**Background:** The vertical shaft of a tool changer's arm is lifted 115 mm by a roller under a cap on its top end. The cap also keeps the arm from twisting on the way.

**Requirements** (heights from the cap's seat, radii from the shaft's axis)
- Seat: a collar of 32 mm. Above it stands a tang 18 mm across and 7.5 mm high, with flats 14 mm apart and an M8 thread in its end.
- The roller, 19 mm across, presses upward at radius 18 to 29 mm with 0.47 kN.
- A fixed guide has a vertical slot 10 mm wide, at radius 34 to 44 mm. The cap engages it in two positions half a turn apart, on a line 15° anticlockwise from the flats, seen from above.
- To turn free of it at both stroke ends, whatever engages it stays between 13 and 22 mm high.
- Claws at 265 mm radius may stray 0.3 mm.
- The roller's lever starts at radius 31 mm and rises to 12 mm.
- Headroom 23 mm. Oil mist. 120 a year.

One piece takes both the lift and the steering, so the ears that steer sit directly on the part that is keyed to the shaft.

The body is 60 mm across: it covers the roller's track and passes the lever with 1 mm to spare. Two ears reach out to 42 mm. They occupy only the height from 14 to 21 mm, above the lever and 1 mm clear of the guide at either end of the stroke. Each is 9.96 mm wide. The 0.04 mm of play, at a mean radius of 38 mm, becomes 0.04 × 265 / 38 = 0.28 mm at the claws.

A pocket 14 mm wide and 8 mm deep takes the tang. It is 22 mm long, so the cutter's corner radii stay clear of the flats' ends. The M8 screw's head is sunk 8 mm, because only 2 mm is left above the cap.

Roller and guide both wear it. It is therefore milled from 16MnCr5, case hardened, and ground on the underside and the ears' flanks.

The part in FreeCAD (millimetres):

```python
"""Collar cap."""

import FreeCAD as App
import Part
from FreeCAD import Vector

UP = Vector(0, 0, 1)

CLEARANCE = 9  # ISO 273, medium
COUNTERBORE = 15

ARM_SWING = 75
LIFT_COLLAR_D = 60
CAP_TALL = 21
TANG = 8
TANG_WIDTH = 14
CAP_RECESS = 8
EAR_REACH, EAR_WIDTH, EAR_HEIGHT, EAR_PLAY, EAR_TURN = 42, 10, 7, 0.04, 90 - ARM_SWING

ear_z = CAP_TALL - EAR_HEIGHT
ear_width = EAR_WIDTH - EAR_PLAY

cap = Part.makeCylinder(LIFT_COLLAR_D / 2, ear_z)

ears = Part.makeCylinder(LIFT_COLLAR_D / 2, EAR_HEIGHT, Vector(0, 0, ear_z))
ears = ears.fuse(Part.makeBox(2 * EAR_REACH, ear_width, EAR_HEIGHT, Vector(-EAR_REACH, -ear_width / 2, ear_z))).removeSplitter()
# the upright edges where the ears meet the round
roots = [e for e in ears.Edges if e.BoundBox.ZLength > EAR_HEIGHT / 2 and abs(e.CenterOfMass.x) < LIFT_COLLAR_D / 2]
ears = ears.makeFillet(4.2, roots)
cap = cap.fuse(ears).removeSplitter()

slot = Part.makeBox(22, TANG_WIDTH, TANG, Vector(-11, -TANG_WIDTH / 2, 0))
slot = slot.makeFillet(3.2, [e for e in slot.Edges if e.BoundBox.ZLength > TANG / 2])
slot = slot.rotated(Vector(0, 0, 0), UP, -EAR_TURN)
cap = cap.cut(slot)

cap = cap.cut(Part.makeCylinder(CLEARANCE / 2, CAP_TALL))
cap = cap.cut(Part.makeCylinder(COUNTERBORE / 2, CAP_RECESS, Vector(0, 0, CAP_TALL - CAP_RECESS)))

result = cap
Part.show(result)
```
